The lower end of a gripper's air cylinder is closed by this plug, which must come out with hand tools for seal changes. Measured from the body's mounting face, its 13 mm seat ends at a shoulder 4.3 mm up, and a 13 × 1 circlip below it reaches up to 1.9 mm; an 11 × 1 O-ring seals it. The piston's nose, a 45° cone 6 mm wide at its end and 1.9 mm high, must stop at 2.7 mm, where it presses with 70 N and strikes harder when the air lines are fully open; air at up to 7 bar must still get under the piston there. The yearly need is 500, for indoor machines with some oil mist.

Pressure on the 13 mm seat is 0.7 × 133 = 93 N, a small load, so the plug can be thin and light: 6061-T6, turned from bar and anodised. Whether its floor stands the blows with open air lines is to be tested. Its rim is 2.3 mm thick in a 2.4 mm space, so the circlip always goes in. At 12.92 mm across it slides into its seat by hand, with a short cone to lead it. To come out again it needs a hold: with the circlip off, the seal still grips, and a flat underside, 1.9 mm inside the body with 0.04 mm of play round it, would offer none. So the underside has a central knob for pointed pliers, 1.5 mm high, 4 mm across at its end and 3 mm at its root; this stays 0.4 mm inside the mounting face and clears the circlip's lugs.

The piston has to stop below the plug's top face, so that face is dished 1.5 mm deep at 45°, down to a floor 6.8 mm wide and, round the knob, 0.8 mm thick. The nose lands on the floor with 0.4 mm of room round its end, and the piston's flange stays 0.4 mm above the plug, so air can spread under it.

The O-ring groove is 11.4 mm across and 1.3 mm wide, at mid-thickness. It leaves 0.8 mm for the 1 mm cord. A 20 % squeeze suits a seal that does not slide.

CAD program (build123d, mm):

```python
"""Bore plug; z = 0 is its underside, 1.9 mm above the body's mounting face, and the knob points down from it."""

from build123d import *

LEAD = 0.3  # height of the cone that leads the plug into its seat
CLIP_BORE = 13
PLUG_T = 2.3
PLUG_PLAY = 0.08
PLUG_TAPER = 0.1
DISH_D, DISH_DEPTH = 6.8, 1.5  # 45 degree dish in the plug, on whose floor the piston lands
PLUG_GROOVE_D = 11.4
PLUG_GROOVE_W = 1.3
KNOB_D, KNOB_ROOT_D, KNOB_H = 4, 3, 1.5  # hold for pointed pliers; it ends 0.4 mm inside the mounting face
UP = (Align.CENTER, Align.CENTER, Align.MIN)

rim = (CLIP_BORE - PLUG_PLAY) / 2
with BuildPart() as plug:
    Cylinder(rim, PLUG_T - LEAD, align=UP)
    with Locations((0, 0, PLUG_T - LEAD)):
        Cone(rim, rim - PLUG_TAPER, LEAD, align=UP)
    # Seal groove
    with BuildSketch(Plane.XY.offset(PLUG_T / 2)):
        Circle(CLIP_BORE / 2)
        Circle(PLUG_GROOVE_D / 2, mode=Mode.SUBTRACT)
    extrude(amount=PLUG_GROOVE_W / 2, both=True, mode=Mode.SUBTRACT)
    # Dish for the piston's nose
    with Locations((0, 0, PLUG_T - DISH_DEPTH)):
        Cone(DISH_D / 2, DISH_D / 2 + DISH_DEPTH, DISH_DEPTH, align=UP, mode=Mode.SUBTRACT)
    # Knob to pull the plug out by
    with Locations((0, 0, -KNOB_H)):
        Cone(KNOB_D / 2, KNOB_ROOT_D / 2, KNOB_H, align=UP)

result = plug.part
```
